A gripper head turns between two cheeks at the foot of a lifting column; this note is for the front one. Datum is the flip axis. The column, 50 mm wide on this side, is centred 85 mm behind it, and its lower end is 35 mm above it. On its front face are four M6 threads, 16 apart across and 60 in height, centred 80 mm above the axis.

The head's shaft, 18 mm thick, steps down to 15 for a sealed 6002 bearing (32 x 9 mm) that is put in from outside. A stop bar between the cheeks is held by M6 screws 45.5 mm behind the axis, 12 above and 12 below. The bearing brings up to 0.5 kN in any direction in the cheek's plane. The gripper's plate sweeps past 55 mm from the axis, in front and below. Needed: 60 a year.

The cheek is a flat arm from column to bearing, loaded in its own plane, so thickness is set by the bearing. A 12 mm plate takes a pocket 9.4 deep from outside and keeps a 2.6 mm shoulder behind the ring. A 27 mm hole lets the shaft through. The pocket is 0.02 under the ring's 32 mm for a light press fit.

Around the axis the outline stays within 26 mm forward and below, with 12 mm corners, well inside the gripper's 55 mm sweep. From there it widens to the column and covers its lower 90 mm.

The axis is 117 mm from the middle of the four M6, so 0.5 kN gives up to 58 N m there. They lie 31 mm from their centre, so each takes about 0.47 kN, plus its share of the direct load.

I mill it from 6061, because the bearing seat has to be true to the face on the column.

The part in CadQuery (millimetres):

```python
"""Front cheek."""

import cadquery as cq

SIDES = (-1, 1)


def grid(a, b):
    return [(i * a / 2, j * b / 2) for i in SIDES for j in SIDES]


def row(count, pitch):
    return [(k - (count - 1) / 2) * pitch for k in range(count)]


CLEAR = {3: 3.4, 4: 4.5, 5: 5.5, 6: 6.6, 8: 9, 10: 11, 12: 13.5, 16: 17.5}
LEAD_IN = 0.5
SEAT_TIGHT = 0.02
B6002_OUTSIDE = 32
B6002_WIDTH = 9
SEAT_DEPTH = B6002_WIDTH + 0.4
COLUMN_W = 50
COLUMN_Z = 1600
PIVOT_X = -85
FLIP_Z = 1565
FLIP_CHEEK_T = 12
FLIP_CHEEK_Z = 1645
FLIP_CHEEK_HOLES = grid(16, 60)
STOP_BAR_X = 45.5
STOP_BAR_HOLES = row(2, 24)


def flip_cheek_blank():
    """Origin: on the flip axis, in the plate's middle plane."""
    w, low, t = COLUMN_W / 2, COLUMN_Z - FLIP_Z, FLIP_CHEEK_T / 2
    return (
        cq.Workplane("XZ")
        .polyline([(-26, -26), (-w - PIVOT_X, -26), (w - PIVOT_X, low), (w - PIVOT_X, low + 90), (-w - PIVOT_X, low + 90), (-26, 18)])
        .close()
        .extrude(t, both=True)
        .edges("|Y")
        .fillet(12)
        .copyWorkplane(cq.Workplane("XZ", origin=(0, -t, 0)))
        .pushPoints([(x - PIVOT_X, FLIP_CHEEK_Z + z - FLIP_Z) for x, z in FLIP_CHEEK_HOLES])
        .hole(CLEAR[6])
        .pushPoints([(STOP_BAR_X, z) for z in STOP_BAR_HOLES])
        .hole(CLEAR[6])
        .pushPoints([(0, 0)])
        .hole(B6002_OUTSIDE - 5)
    )


# A bore for a bearing, with its lead-in.
result = (
    flip_cheek_blank()
    .copyWorkplane(cq.Workplane("XZ", origin=(0, -FLIP_CHEEK_T / 2, 0)))
    .pushPoints([(0, 0)])
    .hole(B6002_OUTSIDE - SEAT_TIGHT, SEAT_DEPTH)
    .faces("<Y")
    .edges(cq.selectors.RadiusNthSelector(-1))
    .chamfer(LEAD_IN)
)
```
